On a small camera gimbal, the two cheeks of the yoke show screw heads on one side, and a bearing pin with its leads on the other. Cover both with the same piece.

Measure from the pitch axis, y rearward. The cheek's outer face is flat. Its front end is round with a radius of 7.2 mm; behind the axis it is 14.6 mm high or more and stays flat to y = 13. What stands on it:
- motor side: two screw heads, 2.2 mm across and 0.6 mm high, 4.2 mm from the axis;
- bearing side: a pin flange 0.95 mm high that reaches 5.95 mm from the axis at one place. From its middle two leads, 1.2 and 0.8 mm thick, run straight back to a 3.6 mm high notch that begins at y = 10.5.

There are 3 mm of room outside the cheek. The cover carries no load and moves with the yoke. 100,000 a year.

One shape has to clear the worse of two sides, which is the bearing side. I mould a shallow lid in PC-ABS and glue its rim to the cheek.

The front follows the cheek's 7.2 mm radius. A tail 11.2 mm high runs back to y = 13, far enough to cover the leads until they have reached the notch. The lid is 2.4 mm thick overall, inside the 3 mm of room.

Underneath, a recess 1.4 mm deep clears the 0.95 mm flange and the 1.2 mm lead. The rim round it is 1.05 mm wide, so the recess reaches 6.15 mm from the axis and passes the flange's 5.95 mm. At the tail's end the rim is cut away over 3.6 mm, where the leads leave.

The outline is symmetrical about y, so the lid fits either cheek. A 0.5 mm bevel breaks the outer edge.

The model, in CadQuery:

```python
"""Pitch cap. The cover on each cheek of the yoke; its tail points to +y and hides the leads."""

import math
import cadquery as cq

CAP_R, CAP_TAIL, LEAD_WAY = 7.2, (13, 5.6), 3.6  # the tail's length and half height; the leads run under it


def both(half):
    """A whole outline from its +x half."""
    return [*half, *((-p[0], *p[1:]) for p in reversed(half))]


def corners(points):
    """Each corner with the unit vectors of the sides that arrive and leave, and its radius."""
    at = [cq.Vector(x, y) for x, y, _ in points]
    return [
        (b, (b - a).normalized(), (c - b).normalized(), p[2])
        for a, b, c, p in zip(at[-1:] + at, at, at[1:] + at[:1], points)
    ]


def inset(points, d):
    """The counterclockwise outline moved inward by d."""
    moved = []
    for at, u, v, r in corners(points):
        p = at + cq.Vector(-u.y - v.y, u.x + v.x) * (d / (1 + u.dot(v)))
        moved.append((p.x, p.y, max(r - d * math.copysign(1, u.cross(v).z), 0.3)))
    return moved


def outline(points, z=0):
    """A closed wire at height z through corners (x, y, radius)."""
    ends = []
    for at, u, v, r in corners(points):
        half = math.acos(max(-1, min(1, u.dot(v)))) / 2
        mid = at + (v - u).normalized() * (r / math.cos(half) - r)
        ends.append((at - u * (r * math.tan(half)), mid, at + v * (r * math.tan(half))))
    start = ends[-1][2]
    path = cq.Workplane("XY", origin=(0, 0, z)).moveTo(start.x, start.y)
    for a, mid, b in ends:
        path = path.lineTo(a.x, a.y).threePointArc((mid.x, mid.y), (b.x, b.y))
    return path.close()


def stack(points, *levels):
    """A solid through the outline at levels (z, inset)."""
    wires = [outline(inset(points, d), z).val() for z, d in levels]
    return cq.Workplane(obj=cq.Solid.makeLoft(wires, True))


def pitch_cap_plan():
    length, half = CAP_TAIL
    return both([(CAP_R, -CAP_R, CAP_R - 0.05), (CAP_R, 3, 4), (half, 6.5, 2), (half, length, 0.8)])


plan = pitch_cap_plan()
pocket = outline(inset(plan, 1.05), -1).extrude(2.4)
lead_way = cq.Workplane("XY", origin=(0, 5, -1)).box(
    LEAD_WAY, CAP_TAIL[0] + 1 - 5, 2.4, centered=(True, False, False)
)
cap = stack(plan, (0, 0), (1.9, 0.03), (2.4, 0.5)).cut(pocket).cut(lead_way)

result = cap
```
